- Closes the float chamber of an automatic air vent and carries its nozzle and lever.
- Datum: centre of the chamber's rim, z up.
- Chamber: rim 27 to 28.8 mm across; a 26 mm bore to z = −3.5, then 25 mm. O-ring 23 × 1.5 seals in the 26 mm bore.
- Lid: presses down at z = 2, bore 29 mm, with an 8.5 mm hole at x = 5, top at z = 3.5.
- Cap over that hole: M8 × 0.75 female, 7.05 to 7.25 mm bore above the thread. Its rubber seal shuts the air way at z = 19.1.
- Lever: 7.5 mm wide, on a 1.5 × 12 mm pin along y at x = 7.2, z = −7.5. Its rubber shutter closes upward at x = 5, z = −7.5, and can be pulled off with 0.6 N.
- Must vent at 3 bar and hold 4.5 bar. Glycol water, 110 °C.
- 100,000 yearly; no unscrewing cores.

The 0.6 N at the shutter sets the nozzle. A 1 mm bore with a 1.4 mm rim is held shut at 3 bar with 1.54 × 0.3 = 0.46 N, which leaves some force for friction.

Nozzle, spout and lever bearings are one piece, so their positions do not depend on assembly. PPS-GF40 hardly swells in hot water and keeps them there.

The 2 mm flange lies between rim and lid. Below it a 23.6 mm skirt carries the O-ring, squeezed 20% against the bore. Two lugs, about 8 mm apart and 2 mm thick at the root, hold the pin.

Above the nozzle the bore opens to 3 mm. The spout is threaded from z = 4.5 to 11.5. Its tip narrows to 5.5 mm, so that air can pass down between tip and cap.

The plate is injection moulded. One pin forms spout and nozzle bores, a slide forms the lug holes, and the fine thread is chased afterwards.

The part in FreeCAD (millimetres):

```python
"""Valve plate."""

from math import radians, sin, tan

import FreeCAD as App
import Part
from FreeCAD import Vector

SPOUT_D = 8
GLAND_DEPTH = 1.2
GLAND_W = 2.15
DRAFT = tan(radians(0.6))  # of the mouldings
RIM_Z = 102
RECESS_D = 26
RECESS_H = 3.5
SPOUT_X = 5
LID_WALL = 1.5
PLATE_D, PLATE_T, SKIRT_H, SKIRT_T = 28.6, 2, 4.3, 1.2
SPOUT_H, SPOUT_THREAD, TIP_D, SPOUT_BORE = 11.5, 7, 5.5, 3  # 3.5 pitches short of the upper end of the cap's thread when the cap is shut
NOZZLE_D, NOZZLE_RIM, NOZZLE_L = 1, 1.4, 7.5
SHORT_ARM = 2.2
PIN_D = 1.5
PIN_L = 12
LEVER_W = 7.5
EYE_R = 2.2
EAR_T = 2
CAP_H = 18.2
CAP_GAP = 1.3
CAP_ROOF = 1.8
SEAL_T = 1.5
SEAL_GAP = 0.6
LID_TOP = RIM_Z + PLATE_T + LID_WALL
CAP_Z = LID_TOP + CAP_GAP
SEAL_Z = CAP_Z + CAP_H - CAP_ROOF - SEAL_T
TIP_H = SEAL_Z - SEAL_GAP - RIM_Z
PIVOT_X = SPOUT_X + SHORT_ARM


def outline(*points):
    """A face through the points; a point's third number rounds its corner."""
    corners = [Vector(p[0], p[1], 0) for p in points]
    arcs, ends = [], []
    for i, point in enumerate(points):
        corner = corners[i]
        if len(point) == 3:
            radius = point[2]
            back = (corners[i - 1] - corner).normalize()
            ahead = (corners[(i + 1) % len(corners)] - corner).normalize()
            half = back.getAngle(ahead) / 2
            start = corner + back * (radius / tan(half))
            end = corner + ahead * (radius / tan(half))
            middle = corner + (back + ahead).normalize() * (radius / sin(half) - radius)
            arcs.append(Part.Arc(start, middle, end).toShape())
            ends.append((start, end))
        else:
            arcs.append(None)
            ends.append((corner, corner))
    edges = []
    for i, arc in enumerate(arcs):
        if arc:
            edges.append(arc)
        edges.append(Part.LineSegment(ends[i][1], ends[(i + 1) % len(ends)][0]).toShape())
    return Part.Face(Part.Wire(edges))


def turned(face, x=0):
    """The face revolved about its y axis, stood upright at x."""
    solid = face.revolve(Vector(0, 0, 0), Vector(0, 1, 0), 360)
    return solid.rotated(Vector(0, 0, 0), Vector(1, 0, 0), 90).translated(Vector(x, 0, 0))


def lug_section(inset):
    """The lug's rounded rectangle, drawn in by the inset."""
    x, y, radius = EYE_R - inset, EAR_T / 2 - inset, 0.5 - inset
    return outline((-x, -y, radius), (x, -y, radius), (x, y, radius), (-x, y, radius)).OuterWire


skirt, shoulder, lug_y = RECESS_D / 2 - GLAND_DEPTH, RECESS_D / 2 - 0.1, LEVER_W / 2 + 0.2 + EAR_T / 2

plate = turned(
    outline((0, 0), (skirt - SKIRT_T - 0.05, 0, 0.5), (skirt - SKIRT_T, -SKIRT_H), (skirt - 0.3, -SKIRT_H), (skirt, 0.5 - SKIRT_H),
            (skirt, GLAND_W - RECESS_H), (shoulder, GLAND_W - RECESS_H), (shoulder, 0), (PLATE_D / 2, 0), (PLATE_D / 2, PLATE_T), (0, PLATE_T))
)

spout = turned(
    outline((0, -NOZZLE_L), (NOZZLE_RIM / 2, -NOZZLE_L), (TIP_D / 2 - 0.3, -2), (TIP_D / 2, 0), (SPOUT_D / 2 + 0.1, 1), (SPOUT_D / 2, SPOUT_H - SPOUT_THREAD),
            (SPOUT_D / 2, SPOUT_H - 0.5), (SPOUT_D / 2 - 0.5, SPOUT_H), (TIP_D / 2, SPOUT_H, 0.4), (TIP_D / 2 - 0.1, TIP_H, 0.4), (0, TIP_H)),
    SPOUT_X,
)

bore = turned(
    outline((0, -NOZZLE_L), (NOZZLE_D / 2, -NOZZLE_L), (NOZZLE_D / 2, 2 - NOZZLE_L), (SPOUT_BORE / 2 - DRAFT * TIP_H, -1.5), (SPOUT_BORE / 2, TIP_H), (0, TIP_H)),
    SPOUT_X,
)

plate = plate.fuse(spout).cut(bore)

lug_h = NOZZLE_L + EYE_R
for side in (1, -1):  # the lever's lugs
    top = lug_section(0).translated(Vector(PIVOT_X, side * lug_y, 0))
    bottom = lug_section(DRAFT * lug_h).translated(Vector(PIVOT_X, side * lug_y, -lug_h))
    lug = Part.makeLoft([top, bottom], True, True)
    plate = plate.fuse(lug)

pin_hole = Part.makeCylinder(PIN_D / 2, PIN_L + 1, Vector(PIVOT_X, -(PIN_L + 1) / 2, -NOZZLE_L), Vector(0, 1, 0))

result = plate.cut(pin_hole).removeSplitter()
Part.show(result)
```
